Every heater must carry its serial number and electrical data for life: six lines of text at 6 mm spacing, up to 65 mm long, read from the service side.

The place is on a stainless jacket of 400 mm outside diameter, centred 37° round from the top. The jacket reaches 370 °C, so adhesive will not last, and paint, zinc and copper are barred. Along the jacket, measured from the heater's front, a cable guide ends at y 95 and a probe bracket begins at y 213. The text runs lengthwise. There is no load. We build 150 heaters a year, with one plate on each.

Heat rules out a label or an adhesive, so this is a bare stainless 304 plate to be welded to the jacket. The same steel grows at the same rate.

Six lines at 6 mm need 36 mm, and the longest is 65 mm. The plate is therefore 40 mm round the jacket and 70 mm along it. Centred at y 175, it ends 3 mm before the probe bracket.

It is laser-cut from 1.5 mm sheet and rolled to an inside radius of 200 mm. A flat plate of this width would stand 1 mm off at both edges. Rolled, it lies close all round and its edges can be welded directly. The corners are rounded to 2 mm so that they do not catch gloves or cloths.

A blank plate would miss the main need, all six lines of text. Each plate is therefore laser-engraved on its outer face with its own heater's serial number and electrical data, 0.2 mm deep, while it is still flat. A mark that only tints the surface would fade as the hot steel colours. With capitals 4 mm high, the six lines take 5 × 6 + 4 = 34 mm of the 40 mm, which leaves 3 mm at either long edge for the weld. The longest line leaves 2.5 mm at either end. The letters' tops point to the top of the jacket, so that the text stands upright from the service side. The text differs on every heater, so the program builds the blank that the laser engraves.

CAD program (OpenSCAD, mm):

```openscad
// Rating plate. The origin is on the jacket's axis, level with the plate's middle; Z points outward through the plate and Y runs along the jacket.
// Before rolling, each heater's own six lines are laser-engraved 0.2 deep in the outer face: capitals 4 high at 6 spacing, along Y, with their tops toward +X.

$fn = 96;

JACKET_R = 200;
THIN = 1.5;
LABEL_L = 70;
LABEL_W = 40;

function arc(radius, from, to, steps = 80) =
    [for (i = [0 : steps])
        let (a = from + (to - from) * i / steps)
        radius * [cos(a), sin(a)]];

// The section of a thin sheet that is rolled to this outer radius, even about the top.
module rolled(radius, half_angle) {
    polygon(concat(
        arc(radius, 90 - half_angle, 90 + half_angle),
        arc(radius - THIN, 90 + half_angle, 90 - half_angle)
    ));
}

module label_outline() {
    offset(r = 2)
        square([LABEL_W - 2 * 2, LABEL_L - 2 * 2], center = true);
}

intersection() {
    rotate([90, 0, 0])
        linear_extrude(height = 2 * LABEL_L, center = true)
            rolled(JACKET_R + THIN, 10);
    linear_extrude(height = 2 * JACKET_R)
        label_outline();
}
```
